The muzzle of a ball-throwing head is formed by two half shells. A ring finishes its front, holds the halves together there and shows how far the head has been rolled. Measure forward from the muzzle's shoulder.

- Shoulder: 56 mm outside diameter.
- Spigot: 50 mm across, 3 mm long, with a chamfered tip. A groove 49.2 mm across runs from 0.1 to 1.0 mm and ramps back up to full size at 1.6 mm.
- Two keyways on the seam between the shells, opposite each other, 2.2 mm wide, with floors at 23.6 mm radius. One is on top when the head is not rolled.
- Balls of 40 mm leave through a 44 mm bore, which must stay clear.
- The head clicks every 45°, so the scale needs eight directions.
- Room ahead of the shoulder: 10 mm.
- Fitted by hand on the line, no tools or glue. Indoor use, stray balls hit it.
- 10,000 a year.

Pushing on by hand without glue calls for a snap, and the groove is there for it. ABS is tough enough for stray balls and for the snap: the bead stands 0.35 mm inside the spigot's 25 mm radius, and passing over it bends the ring to a strain of about 1%.

A ring whose bead runs all the way round can't be pushed on by hand: stretching so thick a closed ring takes about 1,000 N, or still over 500 N if the spigot gives as much as the ring, where a hand has about 100 N. So the bead is only two straight stretches 6 mm long, midway between the keys, and the ring goes slightly oval instead, at a push of 60 to 90 N. While it moves out by 0.35 mm at the bead, it moves in by about 0.32 mm at the keys. To make room for that, the bore has 0.3 mm more radius within 40° of each key, a gap of 0.4 mm, and the keys end at 24 mm radius, 0.4 mm short of the keyways' floors.

The bead has a ramp on each side. One leads it over the spigot's tip. The other lets the moulding strip off its core, so the tool needs no moving parts inside.

The ring is 56 mm across, flush with the barrel, and 4.9 mm long. Its 50.2 mm bore closes round both half shells. A front lip narrows to 44 mm, level with the balls' way, and seats on the spigot's end, leaving 0.1 mm at the shoulder.

Two keys, 2 mm wide, sit in the seam's keyways and stop the ring from turning, so the scale stays true. The scale is eight grooves in the front face, 0.3 mm deep. Seven are 1 mm wide. The eighth, in front of one key, is 3 mm wide: with eight alike, the ring looks the same at every click and doesn't show how far the head has been rolled. The ring is fitted with that key on top while the head is not rolled. It also goes on upside down, so the fitter must look for the wide groove.

The part in build123d (millimetres):

```python
"""Spin ring. The bead has a ramp on each side: one leads it onto the muzzle, the other lets it strip off its core.
Drawn with Z forward from the ring's back face, which lies 0.1 mm ahead of the muzzle's shoulder.
BARREL_X and MUZZLE_X are places along the head, counted backward from its wheels' axes."""

import math
from build123d import *

BALL_WAY = 44
DRAFT = 0.6
BARREL_R, BARREL_X = 28, (-31, 51)
SPIGOT_R, MUZZLE_X = 25, -36
BEAD, RING_KEY = 0.35, (2, 1)  # the spin ring's snap, and its keys on the seam
BEAD_L, RELIEF = 6, 0.3  # length of the snap's two stretches, and room near the keys for the ring to go oval


def polar(r, angle, centre=(0, 0)):
    return (centre[0] + r * math.cos(math.radians(angle)), centre[1] + r * math.sin(math.radians(angle)))


HALF_WAY = BALL_WAY / 2


def outline(*corners):
    """A polygon; a corner given as (x, y, r) is rounded."""
    with BuildSketch() as sketch:
        with BuildLine():
            Polyline(*[c[:2] for c in corners], close=True)
        make_face()
        for c in corners:
            if len(c) > 2 and c[2]:
                fillet(sketch.vertices().sort_by_distance((*c[:2], 0))[0], c[2])
    return sketch.face()


def strip(a, b, width):
    """A straight rib from a to b."""
    angle = math.degrees(math.atan2(b[1] - a[1], b[0] - a[0]))
    return outline(*[polar(width / 2, angle + side, end) for end, side in ((a, -90), (b, -90), (b, 90), (a, 90))])


def prism(face, start, end, draft=DRAFT, on=Plane.XY):
    """The outline carried from level start to level end of a plane; it narrows by the draft on its way."""
    solid = extrude(face, amount=abs(end - start), dir=(0, 0, end - start), mode=Mode.PRIVATE).solid()
    if draft:
        walls = [f for f in solid.faces() if abs(f.normal_at().Z) < 0.5]
        solid = solid.draft(walls, Plane((0, 0, 0), z_dir=(0, 0, end - start)), draft)
    return solid.moved(on.location * Pos(0, 0, start))


def pad(face, start, end, draft=DRAFT, on=Plane.XY):
    add(prism(face, start, end, draft, on))


def pocket(face, start, end, draft=DRAFT, on=Plane.XY):
    add(prism(face, start, end, draft, on), mode=Mode.SUBTRACT)


def turned(*profile, axis=Axis.Z, mode=Mode.ADD):
    """Revolves a profile of (radius, place along the axis)."""
    face = outline(*profile).moved(Plane.XZ.location) if axis == Axis.Z else outline(*[(c[1], c[0], *c[2:]) for c in profile])
    return revolve(face, axis, mode=mode)


back, bore = BARREL_X[0] - 0.1, SPIGOT_R + 0.1
with BuildPart() as part:
    length = back - MUZZLE_X
    turned((HALF_WAY, length - 0.4), (HALF_WAY + 0.4, length), (BARREL_R - 0.6, length), (BARREL_R - 0.06, length - 0.6), (BARREL_R, 0),
           (bore, 0), (bore, 2.9), (HALF_WAY, 2.9))
    for side in (-1, 1):
        bead = [(bore + 0.3, 0), (bore + 0.1, 0), (SPIGOT_R - BEAD, 0.65), (SPIGOT_R - BEAD, 0.9), (bore + 0.3, 1.98)]
        pad(outline(*[(side * r, z) for r, z in bead]), -BEAD_L / 2, BEAD_L / 2, 0, Plane.XZ)
        with BuildSketch(mode=Mode.PRIVATE) as room:  # within 40 degrees of the key
            Circle(bore + RELIEF)
            add(outline((0, 0), polar(2 * BARREL_R, side * 50), polar(2 * BARREL_R, side * 130)), mode=Mode.INTERSECT)
        pocket(room.face(), 0, 2.9, 0)
        pad(strip((0, side * (SPIGOT_R - RING_KEY[1])), (0, side * (bore + RELIEF + 0.3)), RING_KEY[0]), 0.3, 2.9, 0)
    for k in range(8):  # the spin scale; its wide groove, at +Y, is on top while the head is not rolled
        pocket(strip(polar(HALF_WAY + 1.4, 45 * k), polar(BARREL_R - 1.6, 45 * k), 3 if k == 2 else 1), length, length - 0.3, 0)

result = part.part
```
